The right side of a quadcopter's electronics bay needs a cover that comes off by hand, without tools. Datum: craft's centre at ground level; x right, y aft, z up, in mm.

- Posts 5 across stand at (14, −39), (17, 28) and (13.5, 77.5).
- Bottom plate: z = 5 to 8, edge at x = 15.3 near y = −59. A slot spans x = 5.6 to 9, y = −56.2 to −49.8.
- Top plate: z = 36 to 38, up to x = 21.5.
- Two battery straps, 20 wide, centred at y = 2 and y = 51, run under the top plate at z = 34 to 36 and climb outward past its edge, which lies at x = 16.5 there. At x = 22.5 the front strap's underside is at z = 37.8.
- Nose cheeks reach out to x = 17. Their rear edge slants from y = −67.2 at z = 8 to y = −42.3 at z = 35.
- The tail starts at y = 82.3. Its sleeve round the rear post, 8.2 across, ends at z = 24.5.
- Boards and leads reach x = 22.2 near y = ±14. Motor leads pass out below z = 19.1, between |y| = 12 and 21. Arms lie below z = 13, under a deck that ends at z = 16.
- Propellers sweep inward to x = 24.2 at y = ±69.5.
- The boards need moving air.
- It must stay on through aerobatics and take knocks.
- 1,500 a year.

Snap fits and knocks call for a tough plastic, and the number pays for a mould: polycarbonate, 1.5 mm thick. The outer face stands at x = 24 beside the boards and draws in to about 19.5 at the rear, 4.8 mm from the propellers.

Four clips grip the three posts. Each narrows to 4 mm at its mouth, so the 5 mm post snaps past 0.5 mm barbs. At the nose a hook catches the bottom plate's slot by 0.6 mm, and a lip under the plate keeps it there. A rib 0.15 mm off the plate's edge passes side knocks into it. The hook's release force must be tested.

Windows behind clips and hook let the mould's halves meet through the wall, so no slides are needed. Those faces lean 3° to shut cleanly. The lower edge rises to z = 20.6 over the motor leads. Five front and six rear vents let air through.

The model, in build123d:

```python
"""Right panel."""

import math
from functools import cache
from build123d import *

FOOT_H = 8
BOTTOM_T = 3
ARM_Z = FOOT_H
BOTTOM_Z = ARM_Z - BOTTOM_T
POST_D = 5
FRONT_POST = (14, -39)
MIDDLE_POST = (17, 28)
REAR_POST = (13.5, 77.5)
PANEL_PLAN, PANEL_WALL, PANEL_RELIEF = [(-67, 17.2), (-44, 19.2), (-22.5, 24), (22.5, 24), (36, 22.6), (62, 19.6), (82, 19.2)], 1.5, 0.4
PANEL = [(-66.5, 8.3), (-62, 8.3), (-62, 3.6), (-47.5, 3.6), (-46.5, 8.3), (-42.5, 8.3), (-41, 9.9), (-39, 9.9), (-36.5, 17.7), (-23, 17.7), (-21, 20.6), (-12, 20.6), (-9, 16.2),
         (9, 16.2), (12, 20.6), (21, 20.6), (23, 17.7), (36, 17.7), (43, 9.5), (51, 19), (58, 19.5), (68, 25), (81.5, 25), (81.5, 35.8),
         (70.5, 35.8), (69, 37.3), (64.8, 37.3), (62, 32.3), (40, 32.3), (38, 35.8), (21, 35.8), (21, 37.3), (-14, 37.3), (-15.5, 35.8), (-29, 35.8), (-31, 37.3),
         (-41.9, 37.3), (-41.9, 34.9)]  # the lower edge passes over the arm roots
FRONT_VENTS = [((-49, 20.3), (-38, 28.8), 3), ((-41.7, 21.5), (-33.3, 28.5), 3), ((-34.7, 22.2), (-27.2, 28.3), 3), ((-27.7, 23), (-23.2, 26.8), 3),
               ((-22.2, 24), (-21.2, 25.3), 1.6)]  # foot, head, width
FRONT_FRAME = [(-54.3, 18.8), (-26, 20.8), (-21.5, 21.6), (-18, 24.5), (-22.5, 29.6), (-40.8, 30)]
REAR_VENT, REAR_VENTS, REAR_VENT_PITCH, REAR_VENT_SIZE, REAR_VENT_LEAN = (44, 26.8), 6, 4.2, (6, 2), 15
REAR_FRAME = [(39.5, 22, 2.5), (58, 22, 4), (67, 26, 3), (68.3, 31.9, 2.5), (42.5, 31.9, 3)]
PANEL_DIAMOND, PANEL_SLOT = [(-49.5, 13.5), (-43, 17), (-39.5, 13.5), (-44, 9.5), (-48, 9.5)], (-53, 8.4, 2.2)
PANEL_SHIELD = [(-13, 36.6), (20.3, 36.6), (11, 32), (-3, 32)]
PANEL_RIDGES = [[(-63, 9.3), (-50.5, 14.3), (-50, 16), (-55.5, 17.5)], [(69, 26.3), (80.7, 26.3), (80.7, 28.3), (69.3, 28.3)]]
PANEL_RIB = (-59.4, 6.5, 4, 1.4, 15.45)  # y, z, length, height, inner x: a knock on the nose end goes into the bottom plate's edge
HOOK_X = 9
HOOK_W = 3
HOOK_T = 1.4
HOOK_BARB = 0.6
HOOK_LIP = (6, 1.3)  # width, thickness: it lies under the plate and keeps the hook down in its slot
CLIPS = [(FRONT_POST, 32.2), (MIDDLE_POST, 32.5), (MIDDLE_POST, 21), (REAR_POST, 32.4)]
CLIP_H, CLIP_JAW, CLIP_BARB, CLIP_THROAT, CLIP_REACH = 3.3, 1.2, 0.5, 1.6, 2.5
SHUT_OFF = 3  # degrees: clips and hook lean with their windows, through which the mould's halves shut on each other


def shape(points, radius=0.0, on=Plane.XY):
    """A face through corners (a, b) or (a, b, radius), rounded by radius where they name none."""
    corners, turns = [Vector(*p[:2]) for p in points], []
    for k, (p, here) in enumerate(zip(points, corners)):
        r = p[2] if len(p) > 2 else radius
        back, ahead = (corners[k - 1] - here).normalized(), (corners[(k + 1) % len(corners)] - here).normalized()
        half = math.acos(max(-1, min(1, back.dot(ahead)))) / 2
        if r and half < math.radians(89.5):
            run = r / math.tan(half)
            turns.append((here + back * run, here + (back + ahead).normalized() * (r / math.sin(half) - r), here + ahead * run))
        else:
            turns.append((here,))
    edges = []
    for turn, following in zip(turns, turns[1:] + turns[:1]):
        if len(turn) == 3:
            edges.append(Edge.make_three_point_arc(*turn))
        edges.append(Edge.make_line(turn[-1], following[0]))
    face = Face(Wire(edges))
    return on.location * (face if face.normal_at().Z > 0 else -face)


def side(x):
    """The plane of outlines (y, z), at x."""
    return Plane.YZ.offset(x)


def panel_layer(inner, outer):
    """What lies between two distances from the side panel's outer face."""
    plan = [(x + outer, y) for y, x in PANEL_PLAN] + [(x + inner, y) for y, x in PANEL_PLAN[::-1]]
    return Solid.extrude(shape(plan), (0, 0, 40))


def taper_x(y, z, small, large, x0, x1):
    """A block along x that widens from small (at x0) to large (at x1)."""
    return Solid.make_loft([shape([(y + a * w / 2, z + b * h / 2) for a, b in ((-1, -1), (1, -1), (1, 1), (-1, 1))], 0, side(x)).outer_wire()
                            for (w, h), x in ((small, x0), (large, x1))], ruled=True)


def shut_off(run):
    return run * math.tan(math.radians(SHUT_OFF))


def clip_block(clip, widths, reach):
    """As high as a clip's jaws, between two distances outward from its standoff."""
    (x, y), z = clip
    return taper_x(y, z, *[(w, CLIP_H + 2 * shut_off(run)) for w, run in zip(widths, reach)], x + reach[0], x + reach[1])


def clip_windows():
    """The openings behind the clips' barbs."""
    return [clip_block(clip, (POST_D + 0.1, POST_D + 0.4), (0, 10)) for clip in CLIPS]


def hook_prism(profile):
    """profile: (x, z); it widens outward."""
    y, x0, x1 = PANEL_SLOT[0], HOOK_X - 3, HOOK_X + 11
    tip, root = HOOK_W / 2, HOOK_W / 2 + shut_off(x1 - x0)
    with BuildPart() as prism:
        extrude(shape(profile, 0, Plane.XZ), 80)
        extrude(shape([(x0, y - tip), (x1, y - root), (x1, y + root), (x0, y + tip)]), 20, mode=Mode.INTERSECT)
    return prism.part


def hook_window():
    """It leaves the hook its arm, and a face at 45 degrees that holds."""
    _, z, h = PANEL_SLOT
    low, high = z - h / 2, z + h / 2
    nose, end = HOOK_X + low - ARM_Z, HOOK_X + 11
    return hook_prism([(nose, low), (end, low - shut_off(end - nose)), (end, high + 0.15), (HOOK_X + high - ARM_Z, high)])


def hook_blank():
    """Its lead-in rises at 30 degrees."""
    low, top, tip = ARM_Z - HOOK_BARB, PANEL_SLOT[1] + PANEL_SLOT[2] / 2 + HOOK_T, HOOK_X - 2.8
    return hook_prism([(tip, top - 0.1), (tip, low + 1), (tip + 1.7, low), (HOOK_X + 11, low), (HOOK_X + 11, top + 0.2)])


@cache
def make_right_panel():
    def through(points, radius=0.0):
        return Solid.extrude(shape(points, radius, side(10)), (20, 0, 0))

    with BuildPart() as clips:
        for clip in CLIPS:
            ((x, y), z), span = clip, POST_D + 0.1 + 2 * CLIP_JAW
            add(clip_block(clip, (span, span + 0.6), (-CLIP_REACH, 8)))
            add(taper_x(y, z + math.copysign(CLIP_H / 2 + 1.2, 26 - z), (3, 1.2), (3.3, 1.4), x + POST_D / 2 + 0.03, x + 8))  # stop against the standoff
            with Locations((x, y, z)):
                Cylinder(POST_D / 2 + 0.05, CLIP_H + 0.6, mode=Mode.SUBTRACT)
            throat = POST_D - 2 * CLIP_BARB
            add(taper_x(y, z, (throat + 1.1, CLIP_H + 0.2), (throat, CLIP_H + 0.2), x - CLIP_REACH, x - CLIP_THROAT + 0.05), mode=Mode.SUBTRACT)  # lead-in
        y, z, length, height, x = PANEL_RIB
        add(taper_x(y, z, (length, height), (length + 0.2, height + 0.2), x, x + 5))
        add(hook_blank())
        add(taper_x(PANEL_SLOT[0], BOTTOM_Z - HOOK_LIP[1] / 2, [v - 0.25 for v in HOOK_LIP], HOOK_LIP, HOOK_X - 1, HOOK_X + 11))
        add(panel_layer(-15, -PANEL_WALL / 2), mode=Mode.INTERSECT)
    with BuildPart() as panel:
        add(panel_layer(-PANEL_WALL, 0))
        for relief in (FRONT_FRAME, REAR_FRAME, PANEL_DIAMOND, PANEL_SHIELD, *PANEL_RIDGES):
            add(panel_layer(-PANEL_RELIEF, PANEL_RELIEF) & through(relief, 0.4))
        add(through(PANEL), mode=Mode.INTERSECT)
        with BuildSketch(side(10)):
            for (y0, z0), (y1, z1), w in FRONT_VENTS:
                add(shape([(y0 - w / 2, z0), (y0 + w / 2, z0), (y1 + w / 2, z1), (y1 - w / 2, z1)], 0.3))
            with Locations([(REAR_VENT[0] + k * REAR_VENT_PITCH, REAR_VENT[1] + 0.3 * k) for k in range(REAR_VENTS)]):
                RectangleRounded(*REAR_VENT_SIZE, 0.6, rotation=90 - REAR_VENT_LEAN)
        extrude(amount=20, mode=Mode.SUBTRACT)
        add(clips.part)
        add([*clip_windows(), hook_window()], mode=Mode.SUBTRACT)
    return panel.part


result = make_right_panel()
```
